Top plate of a jacking robot's frame. x, y from the point between its drive wheels, y forward.

- Rests on two rails at x ±135, milled level after welding, with M5 threads at y -385, -200, -25, 150, 321 and 385.
- Holds four guide sleeves, 40 in diameter, flange 66 beneath, four M5 on ±19, at x ±88, y -150 and 100. Together they bring 441 N m of tilting. They must follow the jack's posts, which have 0.1 of play, though the welded frame is less exact.
- A motor on a 64 x 98 flange lifts out at (72, -25).
- Column feet, 16 x 20, pass at (±78, 380.5).
- Scanners hang at (0, 325) and (0, -345), on three M4 at radius 41.
- An inertial unit hangs at (80, 280), on two M4 at ±22 in x.
- Three M16 couplers with a 14.6 flat: y 386, x 0 and ±52. Start button, 30 clear: (-185, 378).
- A cover lies flat on top, held by twelve M4 at (±114, ±394), (±240, ±345) and (±240, ±130); inside it there is 518 x 818, corners R49, with a fillet of 3 under its top. It is open 66 wide over each guide, where the heads of the sleeves' screws stand.
- 300 a year, light.

The plate has to hold the guides square and weigh little, so it is 6 mm 6061, laser-cut to 512 x 812 with corners of 46. Six windows of 56 x 200 outside the rails take out 1.1 kg.

Laser cutting is good enough for the outline, not for the guides. Their four bores of 40 are milled, and a seat 68 wide is faced 0.5 deep round each from below, all in one set-up, so the sleeves stand parallel.

The frame's errors are taken up at the rails. Milled level, these keep the guides upright. The M5 screws pass holes of 6.6, so the deck can shift 0.8 each way until it has found the posts, and is tightened then. Counterbores of 12 x 3 sink the button heads below the cover.

A hatch of 72 x 112 passes the motor. The couplers' holes are D-shaped, which keeps their plugs from turning, and are recessed 3 from below for the hexagons. Cover and sensors screw into M4 threads in the plate.

The model, in CadQuery:

```python
"""Deck plate."""

import math
import cadquery as cq

BODY_W, BODY_L, CORNER_R = 600, 900, 90
CORNER_X, CORNER_Y = BODY_W / 2 - CORNER_R, BODY_L / 2 - CORNER_R
DECK_T, DECK_PLATE_R = 6, 46
DECK_COVER_SCREWS = [(s * x, t * y) for x, y in ((114, 394), (240, 345), (240, 130)) for s in (-1, 1) for t in (-1, 1)]
DECK_WINDOW, DECK_WINDOWS = (56, 200), [(s * 198, y) for s in (-1, 1) for y in (-240, 0, 240)]
DECK_FLOAT, DECK_COUNTERBORE = 1.6, (12, 3)  # the deck finds its place on the jack's posts before its screws are driven
HATCH = (72, 112, 20)  # the jack's motor comes out through the deck
START_AT = (-185, 378)
START_ROOM = 30
SCANNER_Y = (325, -345)
SCANNER_EAR_R = 41
SCANNER_EARS = [(SCANNER_EAR_R * math.cos(math.radians(a)), SCANNER_EAR_R * math.sin(math.radians(a))) for a in (30, 150, 270)]
IMU_AT, IMU_EARS = (80, 280), [(-22, 0), (22, 0)]
WALL_T = 3
SPINE_X = 127
SPINE_FACE = SPINE_X + WALL_T
DECK_RAIL = (10, 24)
DECK_SCREW_X, DECK_SCREW_Y = SPINE_FACE + DECK_RAIL[0] / 2, (-385, -200, -25, 150, 321, 385)
JACK_Y = -25
POST_X = 88
POST_Y = 125
POSTS = [(s * POST_X, t * POST_Y) for s in (-1, 1) for t in (-1, 1)]
SLEEVE_D = 40
SLEEVE_FLANGE_D = 66
SLEEVE_SEAT = 0.5
SLEEVE_SCREWS = [(s * 19, t * 19) for s in (-1, 1) for t in (-1, 1)]
MODULE = 2
GEAR_TEETH = 48
PINION_TEETH = 24
MOTOR_X = MODULE * (GEAR_TEETH + PINION_TEETH) / 2
COLUMN_D = 36
COLUMN_Y = 386
COLUMN_WALL = 2.5
HOLLOW_D = COLUMN_D - 2 * COLUMN_WALL
UPRIGHT_X = 78
UPRIGHT_W = 16
UPRIGHT_T = 20
UPRIGHT_R = 4
UPRIGHT_Y = COLUMN_Y - HOLLOW_D / 2  # the column's back wall is drawn against them
COUPLER_X = {"head": -52, "depth": 0, "stop": 52}
COUPLER_D = 16
COUPLER_HEX = (19, 3)
COUPLER_FLAT, COUPLER_PLAY, COUPLER_SEAT_D = 14.6, 0.2, 23  # a D-shaped hole turns each coupler's key, and so its angled plug, away from the feet and the scanner
PLUG_SLANT = 55
CLEAR = {3: 3.4, 4: 4.5, 5: 5.5, 6: 6.6, 8: 9}


def around(centre, spots):
    return [(centre[0] + x, centre[1] + y) for x, y in spots]


def both_sides(spots):
    return [(s * x, y) for s in (-1, 1) for x, y in spots]


def rounded(width, length, radius, spots):
    """Round-cornered blocks as thick as the deck."""
    return cq.Workplane("XY").pushPoints(spots).rect(width, length).extrude(DECK_T).edges("|Z").fillet(radius)


def discs(spots, d, height):
    return cq.Workplane("XY").pushPoints(spots).circle(d / 2).extrude(height)


DECK_SCREWS = both_sides([(DECK_SCREW_X, y) for y in DECK_SCREW_Y])
GUIDES = around((0, JACK_Y), POSTS)
GUIDE_SCREWS = [spot for guide in GUIDES for spot in around(guide, SLEEVE_SCREWS)]
SCANNER_SCREWS = [(way * x, y + way * dy) for y, way in zip(SCANNER_Y, (1, -1)) for x, dy in SCANNER_EARS]
DECK_THREADS = DECK_COVER_SCREWS + SCANNER_SCREWS + around(IMU_AT, IMU_EARS)
COUPLERS = [(x, COLUMN_Y) for x in COUPLER_X.values()]


def coupler_hole(play=0):
    radius = (COUPLER_D + play) / 2
    flat_y = (COUPLER_D - play) / 2 - COUPLER_FLAT
    half = math.sqrt(radius**2 - flat_y**2)
    return (
        cq.Workplane("XY")
        .moveTo(half, flat_y)
        .threePointArc((0, radius), (-half, flat_y))
        .close()
        .extrude(DECK_T)
    )


plate = (
    rounded(2 * (CORNER_X + DECK_PLATE_R), 2 * (CORNER_Y + DECK_PLATE_R), DECK_PLATE_R, [(0, 0)])
    .cut(rounded(*DECK_WINDOW, 15, DECK_WINDOWS))
    .cut(rounded(UPRIGHT_W + 2 * UPRIGHT_R, UPRIGHT_T + 6, 3, both_sides([(UPRIGHT_X, UPRIGHT_Y + UPRIGHT_T / 2)])))
    .cut(rounded(*HATCH, [(MOTOR_X, JACK_Y)]))
)

# the flat, and the angled plug's lead, point to -y; the middle one past the scanner
d_hole = coupler_hole(COUPLER_PLAY)
for x, y in COUPLERS:
    plate = plate.cut(d_hole.rotate((0, 0, 0), (0, 0, 1), 0 if x else -PLUG_SLANT).translate((x, y, 0)))

# seats in the underside
plate = plate.cut(discs(COUPLERS, COUPLER_SEAT_D, COUPLER_HEX[1])).cut(discs(GUIDES, SLEEVE_FLANGE_D + 2, SLEEVE_SEAT))

result = (
    plate.faces(">Z")
    .workplane(origin=(0, 0, DECK_T))
    .pushPoints([START_AT])
    .hole(START_ROOM)
    .pushPoints(GUIDES)
    .hole(SLEEVE_D)
    .pushPoints(GUIDE_SCREWS)
    .hole(CLEAR[5])
    .pushPoints(DECK_SCREWS)
    .cboreHole(5 + DECK_FLOAT, *DECK_COUNTERBORE)
    .pushPoints(DECK_THREADS)
    .hole(4)
)
```
